Each of a drone's four folding arms needs a fixed track for two sprung balls, so that the arm is pressed firmly onto its stop both open and folded. One part should serve arms that fold to the left and to the right.

From the hinge axis: the pin is 3 mm; a 3 mm peg on the hull, 9.6 mm away, keeps the track from turning. The balls are 3 mm, at 4.3 mm radius and 126° apart, each pressed down with 20 N. Measured from the peg's direction they stand at -122° and +4° with the arm open, and at -4° and +122° when folded. Round the pin there is a recess 13.1 mm across, open toward the peg, with 1.0 mm of height between hull and arm.

The arm must be held on either stop with at least 0.1 N m. The balls must not wear a groove. 200,000 a year.

Small hard balls would soon mark plastic or soft steel, so this is a 0.8 mm plate of DC01, pierced, coined and blanked in a progressive die and then case-hardened.

Three dimples lie at -126°, 0° and +126° from the peg. At either stop both balls are then 4° short of a dimple's centre. They stand on its ramp and keep pushing the arm the same way. The middle dimple serves both positions.

The ramps rise at 40°: 2 x 20 N x tan 40° x 4.3 mm = 0.144 N m, above the 0.1 asked. Each dimple is 3 mm across with a 1.9 mm hole through its middle.

The disc is 12.8 mm across and drops into the recess. A 6.2 mm wide ear reaches the peg, with 1.57 mm of steel round its hole. The plate is symmetrical about the ear, so it fits arms of both hands.

The part in FreeCAD (millimetres):

```python
"""Detent plate. Drawn with its ear along x; it is the same on all four arms."""

import math
import FreeCAD as App
import Part
from FreeCAD import Vector

FOLD = 118
PIN_D = 3
BALL_R = 4.3
RAMP = 40
OVERTRAVEL = 4
DIMPLE_D = 3
DIMPLE_HOLE = 1.9
DETENT_R = 6.4
DETENT_T = 0.8
PEG_R = 9.6
PEG_D = 3
DIMPLE_PITCH = FOLD + 2 * OVERTRAVEL


def polar(radius, angle):
    return radius * math.cos(math.radians(angle)), radius * math.sin(math.radians(angle))


def slope(angle):
    return math.tan(math.radians(angle))


DIMPLES = [polar(BALL_R, turn * DIMPLE_PITCH) for turn in (-1, 0, 1)]
DETENT_EAR, DETENT_FILLET, DETENT_PLAY = PEG_D / 2 + 1.6, 1, 0.06

# Fillet between the round plate and the upper side of the ear
fillet_y = DETENT_EAR + DETENT_FILLET
fillet_x = math.sqrt((DETENT_R + DETENT_FILLET) ** 2 - fillet_y ** 2)
centre = Vector(fillet_x, fillet_y, 0)
inward = centre * (-1 / centre.Length)
on_disc = centre + inward * DETENT_FILLET
on_ear = Vector(fillet_x, DETENT_EAR, 0)
middle = centre + (inward + Vector(0, -1, 0)).normalize() * DETENT_FILLET


def below(p):
    """The same point on the lower side of the ear."""
    return Vector(p.x, -p.y, p.z)


ear_end = Vector(PEG_R, DETENT_EAR, 0)
outline = Part.Wire([
    Part.Arc(on_disc, Vector(-DETENT_R, 0, 0), below(on_disc)).toShape(),
    Part.Arc(below(on_disc), below(middle), below(on_ear)).toShape(),
    Part.LineSegment(below(on_ear), below(ear_end)).toShape(),
    Part.Arc(below(ear_end), Vector(PEG_R + DETENT_EAR, 0, 0), ear_end).toShape(),
    Part.LineSegment(ear_end, on_ear).toShape(),
    Part.Arc(on_ear, middle, on_disc).toShape(),
])
plate = Part.Face(outline).extrude(Vector(0, 0, DETENT_T))

for x, d in ((0, PIN_D), (PEG_R, PEG_D)):
    plate = plate.cut(Part.makeCylinder((d + DETENT_PLAY) / 2, DETENT_T, Vector(x, 0, 0)))

sink = (DIMPLE_D - DIMPLE_HOLE) / 2 * slope(RAMP)
for x, y in DIMPLES:
    plate = plate.cut(Part.makeCylinder(DIMPLE_HOLE / 2, DETENT_T, Vector(x, y, 0)))
    plate = plate.cut(Part.makeCone(DIMPLE_HOLE / 2, DIMPLE_D / 2, sink, Vector(x, y, DETENT_T - sink)))

result = plate.removeSplitter()
Part.show(result)
```
